- The part closes the gear housing under a robot's turning camera head, outdoors in rain and dust.
- Datum: the spindle's axis and the housing's top face, which is 102 x 76 mm with 5 mm corners. A gasket squeezed to 0.5 mm lies on it.
- Spindle: 30 mm, turning 170 degrees each way, sealed by a 30 x 37 x 4 lip seal. Its flange starts 8 mm above the housing.
- Housing threads: M3 at (±42, ±33.5).
- Pins standing up from the housing: 5 mm at (-42.7, -17.2), which is also the end stop, and 3 mm at (32, 33.5).
- Pinion: axis at (34.6, -10). Its far end runs in a bush 13 mm outside and 5.3 long, whose top lies 4.5 mm above the housing. The teeth push with up to 380 N.
- Yearly need: 20.

The lid is a bearing support as much as a cover, because the pinion's free end runs in it. So it is milled from 6061-T6, with bush seat and pin holes bored in one set-up from below. The bush's position is held to 0.04 mm.

Between the gasket and the spindle's flange there are 7.5 mm. A 6 mm lid leaves 1.5 mm of air under the flange.

The bush seat is 4 mm deep and blind, so 2 mm of metal stays above it and no rain reaches the gears. The lip seal's recess is also 4 mm deep. The remaining 2 mm lip has a 31 mm hole, half a millimetre clear of the spindle, and covers the seal.

The two pins locate the lid with 0.03 mm of play. They stand 90 mm apart, so that play turns it very little. Four M3 screws only hold it down. The outside is powder-coated.

CAD program (CadQuery, mm):

```python
"""Pan lid. Holds the spindle's lip seal and the pinion's bush.

z = 0 is the lid's underside, which lies on the gasket, 0.5 above the housing's top face.
"""

import math
import cadquery as cq

CLEAR = {3: 3.4, 4: 4.5, 5: 5.5, 6: 6.6, 8: 9, 10: 11}  # clearance holes
SIDES = (-1, 1)
PAN_SIZE = (102, 76, 50)
PAN_CORNER = 5
PAN_LID_SCREWS = [(s * 42, t * 33.5) for s in SIDES for t in SIDES]
PAN_FLOOR = 3
PAN_STOP_R, PAN_STOP_ANGLE, PAN_STOP_PIN = 46, 22, 5  # a screw's head meets a pin at 172 degrees each way
PAN_LID_T = 6
PAN_GASKET_GAP = 0.5
PAN_SEAL = (30, 37, 4)
PAN_DOWEL = (32, 33.5)
PIN_PLAY = 0.03
MODULE = 0.8
PINION_TEETH = 20
PAN_TEETH = 70
GEAR_W = 7
PINION_HUB = 6
PINION_BUSH = (10, 13, 5.3)
PINION_FLOAT = 0.2
SERVO_H = 30
SERVO_NOSE = 3
GEAR_UP = SERVO_NOSE + PINION_HUB  # from the servo's face to the teeth
PAN_GEAR_Z = PAN_FLOOR + SERVO_H + GEAR_UP
PAN_SERVO = (math.sqrt((MODULE * (PAN_TEETH + PINION_TEETH) / 2) ** 2 - 10 ** 2), -10)


def polar(radius, angle, centre=(0, 0)):
    return centre[0] + radius * math.cos(math.radians(angle)), centre[1] + radius * math.sin(math.radians(angle))


FIXED_STOP = polar(PAN_STOP_R, PAN_STOP_ANGLE + 180)
PAN_PINS = ((FIXED_STOP, PAN_STOP_PIN, 10), (PAN_DOWEL, 3, 5.5))  # place, diameter and depth; both locate the lid
PAN_LID_Z = PAN_SIZE[2] + PAN_GASKET_GAP
BUSH_SEAT = PAN_GEAR_Z + GEAR_W + PINION_FLOAT + PINION_BUSH[2] - PAN_LID_Z

lid = (
    cq.Workplane("XY")
    .box(*PAN_SIZE[:2], PAN_LID_T, centered=(True, True, False))
    .edges("|Z")
    .fillet(PAN_CORNER)
    .faces(">Z")
    .workplane(origin=(0, 0, 0))
    .hole(PAN_SEAL[0] + 1)
    .pushPoints(PAN_LID_SCREWS)
    .hole(CLEAR[3])
)
for place, pin, _ in PAN_PINS:
    lid = lid.pushPoints([place]).hole(pin + PIN_PLAY)

lid = (
    lid.cut(cq.Workplane("XY").circle(PAN_SEAL[1] / 2).extrude(PAN_SEAL[2]))
    .faces("<Z")
    .edges(cq.selectors.RadiusNthSelector(-1))
    .chamfer(0.4)
    .cut(cq.Workplane("XY").center(*PAN_SERVO).circle(PINION_BUSH[1] / 2).extrude(BUSH_SEAT))
)

result = lid
```
